This section closes the bottom of a two-pole 100 A main breaker and shuts off the lower ends of its supply lugs, which stay live. Coordinates: x from the centre line, y forward from the buses' front face, depth downward from the joint with the centre section.

- Centre section: x = ±35, y = 3 to 56, nose x = ±28 to y = 62. Four 3 mm rivets at (-30.5, 50), (22, 56) and (±37, 13.5).
- Lower pole: its mechanism reaches 8.5 mm deep, and the trip lever's 6.6 mm hub at (11.5, 36) reaches 9.9 mm. Arc gas from behind the contacts, x = -22.5 to -2.7, must leave at the right end.
- Lugs: at x = ±49.5, 1.5 mm above the joint. Wires come from above into their 11.5 mm bores, centred on y = 37.3.
- Removable lug barriers: their feet, at y = 30 to 33, reach 0.6 mm past the joint and spring further out when fitted.
- Below: branch breakers, and two stud nuts that need a socket from 18 mm depth on.

Expect arcs inside and 240 V between poles. 100,000 a year are needed.

Wires enter the lugs from above, so a long one could push out below, toward the branch breakers. Wings 4 mm thick run out to x = ±59 and forward to y = 45, past the bores' edge at y = 43, and stop it.

The barriers' feet would strike a flat wing, since they reach 0.6 mm past the joint and spring further out. Recesses 2.1 mm deep give them 1.5 mm to spring, still to be tested by fitting, and leave 1.9 mm of wing. A free foot would swing further: its barb, 10 mm down a 27 mm leg, is pushed out 0.7 mm, which moves the foot 0.7 × (1 + 1.5 × 17/10) = 2.5 mm. So the feet will touch the wings, and the legs must bend back the last 1 mm; the fitting test has to show that they do so without jamming or cracking.

The material is BMC, a thermoset that doesn't melt in the arc. It is compression moulded with the pole's pockets open to the joint face. The pole's room is 8.75 mm deep, and the bottom wall is 2.5 mm. That makes the body 11.25 mm deep, well clear of the stud nuts. The wall is thinner in two places: 1.25 mm under the trip lever's hub, whose pocket is 10 mm deep, and 1.55 mm where the room runs into the nose, which is only 10.3 mm deep.

Half of the exhaust duct, 3 mm wide and 4.5 mm deep, runs from behind the arc chute to the right end. Four sleeves reach 6 mm into the centre section; they line up the joint and surround the rivets with insulation.

The model, in build123d:

```python
"""Lower case. z is the depth below the joint, so what the code calls up points down in use."""

from functools import cache
from math import radians, tan
from build123d import *

SIDES = LEFT, RIGHT = -1, 1
DRAFT, SHUT_OFF = 0.6, 3
STRAP = 2.5
LUG_WIDE = 17
POLE = 10
CASE_X = 35
CASE_Y = (3, 56)
CASE_END = 11.25
NOSE_X = 28
NOSE_Y = 62
TOWER_X = 60.5
WING_Y = 45
NOSE_END, LEGENDS, SLOT = 10.3, [(-27, -19.5), (-0.5, 11.5)], 16
LUG_X = 49.5
LUG_Y = 23
PAD_X = 57.5
SILL = 7
BUTTRESS = (62.5, LUG_Y + 3.5)  # here its x only ends the cut for the calibration screw
CASE_RIVETS, RIVET_HOLE, RIVET_SEAT = [(-30.5, 50), (22, 56), (-37, 13.5), (37, 13.5)], 3.4, 17.5
SLEEVE = (6.4, 6)  # sleeves carry the rivets across the case's joints and lead the sections together
DUCT, DUCT_PATH, BELLY = (3, 9), [(20.5, 1.6), (25.3, 6.4), (64, 6.4)], [(-23, 4), (-23, -2.2), (21, -2.2), (27.2, 4)]
HUB = (-10, 54)
HUB_HALF = 5.9
HUB_PIN = (2, 16)
GUARD_BARB = 0.7
ROOM = 8.75
NARROW = 6.25
FIXED_X = -23
RISER_X = 28.5
FLOOR = 5
ROOF = 57.5
STOP_X, STOP_Y = -2.5, 18.55  # the wall behind the arc chute stops the open arm and the fallen cradle
CHUTE_X, CHUTE_Y, LINER = (-22.5, STOP_X - 0.2), (3, 10.7), 2.2
PLATE = 1
PLATES = [-20 + 2.6 * i for i in range(5)]
ROOM_OUTLINE = [(FIXED_X - 0.1, CHUTE_Y[0] - 0.1), (STOP_X, CHUTE_Y[0] - 0.1), (STOP_X, STOP_Y), (0.5, STOP_Y - 1.2), (0.5, FLOOR), (19.6, FLOOR),
                (24.1, 9.5), (30, 9.5), (30, 17.5), (26.3, 17.5), (26.3, 31), (30, 31), (30, 34), (31.4, 34), (31.4, 51), (15, 51), (15, 40.3), (12, 40.3),
                (12, 44.3), (9, 44.3), (9, 45.8), (11, 51), (12, 52.3), (8, ROOF), (-22, ROOF), (-25.3, 51), (-25.3, 44.5), (-32, 43), (-32, LUG_Y - 0.1),
                (FIXED_X - 0.1, LUG_Y - 0.1, 4.9)]
SHIELD, SHIELD_PATH = 2.2, [(-31.8, LUG_Y + 1.3), (FIXED_X + 1.3, LUG_Y + 1.3, 4.3), (FIXED_X + 1.3, 18.6)]  # between fixed strap and cradle
LINE_Y = LUG_Y - STRAP / 2
LOAD_Y = STRAP / 2
UPRIGHT = {LEFT: FIXED_X - STRAP / 2, RIGHT: RISER_X + STRAP / 2}
LINE_PATH = {s: [(s * PAD_X, LINE_Y), (UPRIGHT[s], LINE_Y, STRAP), (UPRIGHT[s], y)] for s, y in ((LEFT, 8), (RIGHT, 50))}
LOAD_PATH = {s: [(s * 44, LOAD_Y), (UPRIGHT[s], LOAD_Y, STRAP), (UPRIGHT[s], y)] for s, y in ((LEFT, 19.5), (RIGHT, 50))}
SOCKET, TAIL = (tuple(Vector(HUB) + Vector(0, -r).rotate(Axis.Z, angle))[:2] for r, angle in ((12, 13), (18, 84)))
TAIL_R = 1.8
CRADLE = 1.5
PIVOT = (-20.6, 27.5)
PIVOT_PIN = (2.5, 12)
LATCH = 1.5
LATCH_X = 16.5
LATCH_HALF = 8.25
LATCH_PIVOT = (LATCH_X + LATCH / 2, 44)
SHAFT_AT = (11.5, 36)
SHAFT_HUB = 6.6
SHAFT_COLLAR = 9.2
ADJUST_Y, ADJUST_NUT, ADJUST_HOLE, SEAL = 48, 31.6, 3.4, 4.5
LATCH_SPRING, LATCH_SPRING_Y = dict(wire=0.4, outer=3, active_coils=6, free_length=7, fitted_length=4.5, ends="closed"), 48.5
LATCH_SEAT = LATCH_X - LATCH_SPRING["fitted_length"]
HANDLE_SPRING = dict(wire=0.55, outer=6.5, active_coils=6.5, free_length=18, fitted_length=6, ends="closed")  # shows a trip, and helps to reset
HANDLE_SEAT = Pos(*TAIL) * Rot(0, 0, -24) * Pos(0, TAIL_R)
CUT = Mode.SUBTRACT


def outline(points):
    """A polygon; a third number rounds that corner."""
    with BuildSketch() as sketch:
        Polygon(*[p[:2] for p in points], align=None)
        for x, y, r in (p for p in points if p[2:] and p[2]):
            fillet(sketch.vertices().sort_by_distance((x, y, 0))[0], r)
    face = sketch.face()
    return face if face.normal_at().Z > 0 else -face


def oblong(x0, x1, y0, y1, r=0):
    return outline([(x0, y0, r), (x1, y0, r), (x1, y1, r), (x0, y1, r)])


def disc(at, d):
    return Pos(*at) * Face(Wire.make_circle(d / 2))


def band(path, thick):
    """The section of a bent sheet or rib along its centre line; a third number is the inside radius."""
    points, left, right = [Vector(p[:2]) for p in path], [], []
    ways = [(b - a).normalized() for a, b in zip(points, points[1:])]
    for p, corner, u, v in zip(points, path, ways[:1] + ways, ways + ways[-1:]):
        mitre = (u + v).rotate(Axis.Z, 90) * thick / 2 / (1 + u.dot(v))
        for edge, s in ((left, 1), (right, -1)):
            edge.append((*tuple(p + mitre * s)[:2], *[r if s * u.cross(v).Z > 0 else r + thick for r in corner[2:]]))
    return outline(right + left[::-1])


def prism(face, start, end, draft=0, plane=Plane.XY):
    """The face extruded from start to end along the plane's normal; draft narrows it toward the end."""
    solid = Solid.extrude(face, (0, 0, abs(end - start)))
    if draft:
        solid = solid.draft(solid.faces().filter_by(Axis.Z, reverse=True), Plane.XY, draft)
    return plane.location * Pos(0, 0, start) * (solid if end > start else solid.mirror(Plane.XY))


def drafted(face, start, end, plane=Plane.XY):
    return prism(face, start, end, DRAFT, plane)


def handed(points, side):
    return [(side * x, *rest) for x, *rest in points]


def pin_seat(at, pin, mouth):
    """A blind hole with a lead-in."""
    d, length = pin
    return prism(disc(at, d + 0.1), 0, length / 2 + 0.1) + prism(disc(at, d + 0.9), mouth, mouth + 0.5, 45)


@cache
def pole_room(fed, outer=True):
    """Half the room of the pole that is fed from that side, from its joint face up"""
    def pocket(face, deep):
        return drafted(face, 0, deep)

    def pad(face, top):
        return drafted(face, ROOM, top)

    plenum = (PLATES[0] - PLATE / 2 if fed == RIGHT else CHUTE_X[1] - LINER, DUCT_PATH[0][1])
    cradle, handle, spring = CRADLE / 2 + 0.15, HUB_HALF + 0.2, HANDLE_SPRING["outer"] / 2 + 0.25
    with BuildPart() as room:
        add(pocket(outline(ROOM_OUTLINE), ROOM))
        add([pad(disc(PIVOT, 5.4), cradle), pad(disc(HUB, 5.4), handle), pad(oblong(14, 20, 40.8, 52), NARROW),
             pad(oblong(FIXED_X - 1, STOP_X + 1, CHUTE_Y[1] + 0.1, 16.5), handle), pad(oblong(-15.5, -12.5, 30, 35), handle)], mode=CUT)
        add(pad(disc(SHAFT_AT, SHAFT_COLLAR), NARROW), mode=CUT)  # a collar round the trip lever's hub
        if outer:  # the shield's root
            _, (x, y, r), (_, end) = SHIELD_PATH
            add(pad(outline([(-33, end - 0.1), (x + 1.2, end - 0.1), (x + 1.2, y + 1.2, r + 2.3), (-33, y + 1.2)]), 0), mode=CUT)
        add([pocket(band(path, STRAP + 0.3), NARROW) for path in (LINE_PATH[fed], LOAD_PATH[-fed])])
        add([pocket(oblong(HUB[0] - SLOT / 2, HUB[0] + SLOT / 2, ROOF - 0.5, NOSE_Y + 1), NARROW),
             pocket(band([plenum, *handed(DUCT_PATH, fed)], DUCT[0]), DUCT[1] / 2),
             pocket(HANDLE_SEAT * oblong(-spring, spring, 0, HANDLE_SPRING["fitted_length"]), spring),
             pocket(oblong(LATCH_SEAT, LATCH_X, LATCH_SPRING_Y - 1.7, LATCH_SPRING_Y + 1.7), 1.7),
             pocket(oblong(ADJUST_NUT - 1, ADJUST_NUT + 2.45, ADJUST_Y - 2.85, ADJUST_Y + 2.85), 3.3), pocket(disc(SHAFT_AT, SHAFT_HUB + 0.25), POLE),
             pin_seat(PIVOT, PIVOT_PIN, cradle), pin_seat(HUB, HUB_PIN, handle), pin_seat(LATCH_PIVOT, (2.55, 2 * LATCH_HALF + 0.4), NARROW)])
        add(prism(disc((ADJUST_Y, 0), ADJUST_HOLE), ADJUST_NUT, BUTTRESS[0], plane=Plane.YZ))
        split(bisect_by=Plane.XY)
    return room.solid()


def case_end(fed, wings):
    """An outer section, from its joint face up; the wings close the lug pockets, sleeves and shield reach into the centre section."""
    with BuildPart() as case:
        add([drafted(oblong(-CASE_X, CASE_X, *CASE_Y, 0.8), 0, CASE_END), drafted(oblong(-NOSE_X, NOSE_X, CASE_Y[1] - 2, NOSE_Y, 0.8), 0, NOSE_END),
             drafted(outline(handed(BELLY, fed)), 0, NOSE_END), *wings])
        add(drafted(oblong(CASE_X - 1, CASE_X + SEAL, ADJUST_Y - 5, ADJUST_Y + 5), 0, 4.5))  # boss round the calibration screw
        add(pole_room(fed), mode=CUT)
        add([drafted(disc(at, SLEEVE[0]), 0, -SLEEVE[1]) for at in CASE_RIVETS] + [drafted(band(SHIELD_PATH, SHIELD), 0, 0.15 - ROOM)])
        add([drafted(disc(at, RIVET_HOLE + grow), z, 0) for at in CASE_RIVETS for z in (CASE_END, -SLEEVE[1])
             for grow in [2 * abs(z) * tan(radians(DRAFT)) - 0.2]], mode=CUT)
        add([drafted(disc(at, 6), CASE_END, RIVET_SEAT - POLE) for at in CASE_RIVETS], mode=CUT)
    return case.part


def guard_reliefs():
    """Room for the lug barriers' legs to spring"""
    return [prism(oblong(s * (LUG_X - LUG_WIDE / 2 - 0.3), s * (TOWER_X + 1), LUG_Y + SILL - 1, WING_Y + 1), 0, 3 * GUARD_BARB, SHUT_OFF) for s in SIDES]


with BuildPart() as case:
    add(case_end(RIGHT, [drafted(oblong(-59, 59, CASE_Y[0], WING_Y), 0, 4), drafted(oblong(-51, 47, CASE_Y[0], LUG_Y + 3), 0, CASE_END),
                         drafted(oblong(CASE_X, TOWER_X, CASE_Y[0], LUG_Y + 3), 0, RIVET_SEAT - POLE)]))
    bevel = outline([(NOSE_Y, POLE - 5), (NOSE_Y - 2.4, POLE + 1), (NOSE_Y, POLE + 1)])
    add([prism(bevel, *span, plane=Plane.YZ) for span in LEGENDS] + guard_reliefs(), mode=CUT)

result = case.part
```
